On each side of a solar toy car a fin gives the racing outline and guides a 1 mm lead; a child pushes it by hand on two 6.4 mm tubes that stand 15 mm out of the frame's outer face. With the lower tube as datum, back and up, the other tube is at (16, 6.5), and a 24.4 mm motor that stands 2 mm out of the frame is centred at (47.6, -7.1). The lead comes forward along the fin's top and must pass inward under the edge of the solar panel, whose underside is at (26, 20.7); the fin carries only its own weight, works outdoors in the sun, and 40,000 are needed a year.

Nothing loads this piece but handling, so 10 mm EVA foam sheet, die cut, is enough, and its thickness gives the tubes a long grip. The two holes are 5.8 mm, 0.6 mm under the tubes. Two tubes fix its angle, where one would let it swing.

The blade sweeps up and back over about 120 mm. Its lower edge passes 5.3 mm above the motor can, so the fin can be pushed flat against the frame without touching it. The narrowest foam beside a hole is 3.4 mm, at this lower edge.

On top, a barb stands up near the front. Just behind it the edge drops to 3 mm below the panel, which leaves a window for the 1 mm lead, and the barb keeps the lead from sliding further forward.

CAD program (OpenSCAD, mm):

```openscad
// Fin. X runs back and Y up; the lower tube, the brief's datum, is at (94.5, 59).

$fn = 96;

FOAM_GRIP = 0.6;  // holes in foam are this much under what they hold
FOAM_T = 10;      // firm closed-cell EVA sheet
CORNER_R = 0.5;
FIN_OUTLINE = [
    [82, 47.5], [196.5, 91.5], [181, 98], [165.5, 94],
    [173.5, 90], [112.5, 74.5], [115.5, 81], [91, 72.5]
];
CROSS_AT = [[94.5, 59], [110.5, 65.5]];
CROSS_D = 6.4;

eps = 0.01;

// Rounds the outer corners, then the inner ones.
module round_corners(r) {
    offset(r = -r) offset(delta = r)
        offset(r = r) offset(delta = -r)
            children();
}

difference() {
    linear_extrude(height = FOAM_T)
        round_corners(CORNER_R)
            polygon(FIN_OUTLINE);

    for (at = CROSS_AT)
        translate([at[0], at[1], -eps])
            cylinder(d = CROSS_D - FOAM_GRIP, h = FOAM_T + 2 * eps);
}
```
